Endless toothed track for one side of a pool cleaning robot, turning two brush rollers from one pulley.

Positions (x, y), y up, from midway between the rollers:
- Drive pulley: 18 teeth T10, at (0, 42).
- Roller pulleys: the same teeth, at (±211, 0).
- Two smooth wheels, 55.5 mm across, at (±66, 39), press on the track's back between them.
- A fixed wall inside the loop, from x = -120 to 120, has its underside at y = -23.3, 2 mm above the lower run's teeth. It backs the run over edges.

The lane between the flanges is 20 mm wide. No centre can be adjusted, and there is no room for a tensioner. The drive gives 3 N m, with 6 N m at peak, at 40 rpm both ways. The lower run hangs clear of the floor but must grip when the robot crosses an edge. Chlorinated water, grit, 5 to 45 °C. Yearly need: 10,000.

With fixed centres the track has to tension itself. It is plain TPU without cords, of the ether type because the ester type breaks down in warm water, injection moulded as a closed loop 0.8 % short and stretched on. The band is 19 mm wide and 3.4 mm thick at mid-width, which with its draft makes 63 mm², so 0.0077 × 150 MPa × 63 mm² gives about 73 N when new.

There are 110 teeth, which come to a 10 mm pitch once stretched. Seven mesh on the drive pulley. At 3 N m the pull is 105 N, or 15 N a tooth.

Shared evenly by both rollers, that pull leaves the slack side of a new track some 20 N. Above about 4.2 N m it goes loose, and a jam may make teeth jump.

Held stretched in warm water, TPU may lose half its tension within weeks. With 36 N left, the slack side is loose from about 2.1 N m, so also in normal drive. At 3 N m it then gathers 2 to 4 mm. To lift over the 2.5 mm teeth all round the drive pulley takes some 6 mm, so they should still hold. At 6 N m it gathers about 8 mm, and teeth are likely to jump. The side plate that covers the track therefore needs two curved ribs over the drive pulley, one on each side of its top, 1 mm clear of the lugs. Each must span 40°, the step from lug to lug, so that a lug is always under it. The teeth can then lift only about 1 mm of their 2.5 mm. This is the price of having no tensioner, and is to be tested, also on tracks that have sat stretched for weeks in water at 45 °C. The ribs are not drawn yet: the model below has only the track.

Every second tooth has a lug on the back, 3.6 mm high. The lugs grip edges, and the smooth wheels run on their tips.

The loop is moulded in the shape of its path and parts at mid-width, so teeth and lugs need no slides. TPU would cling to a mould with straight walls, so every face has 0.5° of draft each way from mid-width, which takes 0.08 mm off it at the track's edges.

The part in CadQuery (millimetres):

```python
"""Track. As moulded: it is shorter than the way round its wheels, and is stretched on."""

import math
import cadquery as cq

ROLLER_X = 211
PITCH, ROLLER_TEETH, DRIVE_TEETH = 10, 18, 18  # T10 teeth, 7 of them in mesh on the drive pulley
TRACK_W = 19
DRAFT = 0.5  # degrees, each way from mid-width, where the mould parts
TRACK_IN, TRACK_OUT, TOOTH_H, LUG_TIP = 0.8, 2.6, 2.5, 6.3  # from the pitch line
TRACK_BITE = 0.7  # on every wheel: 0.8 % short in 54 Shore D, it has 73 N of tension when new, for a pull of 105 N
DRIVE_Z, GUIDE_D = 42, 55.5
GUIDE_X, GUIDE_Z = 66, 39
ROLLER_PITCH_R, DRIVE_PITCH_R = (n * PITCH / math.tau for n in (ROLLER_TEETH, DRIVE_TEETH))


def polar(r, angle):
    return r * math.cos(math.radians(angle)), r * math.sin(math.radians(angle))


def mirrored(half):
    return half + [(-x, y) for x, y in reversed(half)]


def drawn_in(points, inset):
    """Corners, anticlockwise, moved inward."""
    spots, moved = [cq.Vector(*p) for p in points], []
    for k, here in enumerate(spots):
        a = (here - spots[k - 1]).normalized()
        b = (spots[(k + 1) % len(spots)] - here).normalized()
        moved.append(here + cq.Vector(-a.y - b.y, a.x + b.x) * (inset / (1 + a.dot(b))))
    return moved


def outline(points, inset=0):
    return cq.Wire.makePolygon(drawn_in(points, inset), close=True)


def track_way():
    """The pitch line as moulded, from the top of the drive pulley round by +X."""
    guide = GUIDE_D / 2 + LUG_TIP
    wheels = [(0, DRIVE_Z, DRIVE_PITCH_R), (GUIDE_X, GUIDE_Z, -guide), (ROLLER_X, 0, ROLLER_PITCH_R), (-ROLLER_X, 0, ROLLER_PITCH_R), (-GUIDE_X, GUIDE_Z, -guide)]
    wheels, normals = [(x, y, r - math.copysign(TRACK_BITE, r)) for x, y, r in wheels], []
    for a, b in zip(wheels, wheels[1:] + wheels[:1]):
        heading = math.atan2(b[1] - a[1], b[0] - a[0])
        normals.append(math.degrees(heading + math.acos((a[2] - b[2]) / math.dist(a[:2], b[:2]))))
    return [(x, y, r, normals[k - 1], normals[k]) for k, (x, y, r) in enumerate(wheels)]


def track_line(out=0):
    edges, way = [], track_way()
    spot = lambda w, angle: cq.Vector(*w[:2]) + cq.Vector(*polar(w[2] + out, angle))
    for w, following in zip(way, way[1:] + way[:1]):
        turn = -((w[3] - w[4]) % 360) if w[2] > 0 else (w[4] - w[3]) % 360
        edges += [
            cq.Edge.makeThreePointArc(spot(w, w[3]), spot(w, w[3] + turn / 2), spot(w, w[4])),
            cq.Edge.makeLine(spot(w, w[4]), spot(following, w[4])),
        ]
    return edges


def track_teeth():
    """Where each tooth lies, x along the track and y outward; the first is on top of the drive pulley."""
    edges = track_line()
    lengths = [e.Length() for e in edges]
    total = sum(lengths)
    count, places = 2 * round(total / PITCH / 2), []
    for k in range(count):
        s = (lengths[0] / 2 + k * total / count) % total
        for edge, length in zip(edges, lengths):
            if s <= length:
                break
            s -= length
        places.append(cq.Plane(edge.positionAt(s / length), edge.tangentAt(s / length), (0, 0, 1)).location)
    return places


def drafted(section):
    """A solid as wide as the track, from the wire section(inset): full at mid-width, drawn in toward both edges."""
    slim = TRACK_W / 2 * math.tan(math.radians(DRAFT))
    levels = ((0, slim), (TRACK_W / 2, 0), (TRACK_W, slim))
    return cq.Solid.makeLoft([section(inset).moved(cq.Location((0, 0, z))) for z, inset in levels], True)


tooth = drafted(lambda inset: outline(mirrored([(1.7, -TRACK_IN - TOOTH_H), (2.7, 0)]), inset))
lug = drafted(lambda inset: outline(mirrored([(4, 0), (2.6, LUG_TIP - 0.1)]), inset))
places = track_teeth()

result = (
    cq.Workplane(obj=drafted(lambda inset: cq.Wire.assembleEdges(track_line(TRACK_OUT - inset))))
    .cut(cq.Workplane(obj=drafted(lambda inset: cq.Wire.assembleEdges(track_line(inset - TRACK_IN)))))
    .union(cq.Workplane().newObject([tooth.moved(p) for p in places]))
    .union(cq.Workplane().newObject([lug.moved(p) for p in places[::2]]))
)
```
